- Seals a service hatch in the upright side wall of an outdoor control console. Fuses and plugs sit behind it.
- Datum: the opening's centre.
- Opening: 140 × 100, corner radius 6.
- Hatch: flat steel sheet, 1.52 thick, 172 × 132, corner radius 8, with no stiffening flanges.
- Eight round posts, 7.1 across, stop the hatch 3.48 from the wall. They stand at the corners and mid-sides of a 156 × 116 rectangle.
- M4 screws go into the posts, which are 5 long, pass through the wall and are threaded from end to end. The screws go in with medium thread locker.
- Rain and irrigation spray run down the wall. The hatch is opened for service only.
- 20 a year.

A thin flat hatch bows between its screws if the seal pushes hard, so the seal has to be soft. I choose closed-cell EPDM foam, 5 mm thick. The posts stop it at 3.48 mm, a squeeze of 30%. At about 35 kPa over 8,330 mm² it pushes with roughly 290 N, or 36 N a screw, and the screws are never more than 78 mm apart.

The ring fills the whole 16 mm rim between opening and hatch edge. Eight 7.5 mm holes let the posts through and leave 4.2 mm of foam on each side, so water from the hatch's edge has to cross foam on its way to the opening and to every post. The foam can't stop water that creeps in under a screw's head and follows the thread through the post into the console. The thread locker has to close that way: it fills the thread as it cures. Each screw therefore needs fresh locker, all round its thread, every time the hatch has been opened.

It is cut in one piece by laser from sheet, without a joint, and glued to the hatch so that it comes away with it.

The part in CadQuery (millimetres):

```python
"""Hatch gasket. Soft closed-cell sponge in one ring, stuck on the hatch's inside."""

import cadquery as cq

HATCH_FOAM, HATCH_STANDOFF = 5, (7.1, 5)  # the hatch stops on its standoffs, with its gasket squeezed by 30 %
SERVICE = (140, 100)
SERVICE_RIM = 16
SERVICE_SCREWS = [(k * (SERVICE[0] + SERVICE_RIM) / 2, s * (SERVICE[1] + SERVICE_RIM) / 2) for k in (-1, 0, 1) for s in (-1, 0, 1) if k or s]

opening = (
    cq.Workplane("XY")
    .rect(*SERVICE)
    .extrude(HATCH_FOAM)
    .edges("|Z")
    .fillet(6)
)

gasket = (
    cq.Workplane("XY")
    .rect(SERVICE[0] + 2 * SERVICE_RIM, SERVICE[1] + 2 * SERVICE_RIM)
    .extrude(HATCH_FOAM)
    .edges("|Z")
    .fillet(8)
    .cut(opening)
    .faces(">Z")
    .workplane(origin=(0, 0, 0))
    .pushPoints(SERVICE_SCREWS)
    .hole(HATCH_STANDOFF[0] + 2 * 0.2)
)

result = gasket
```
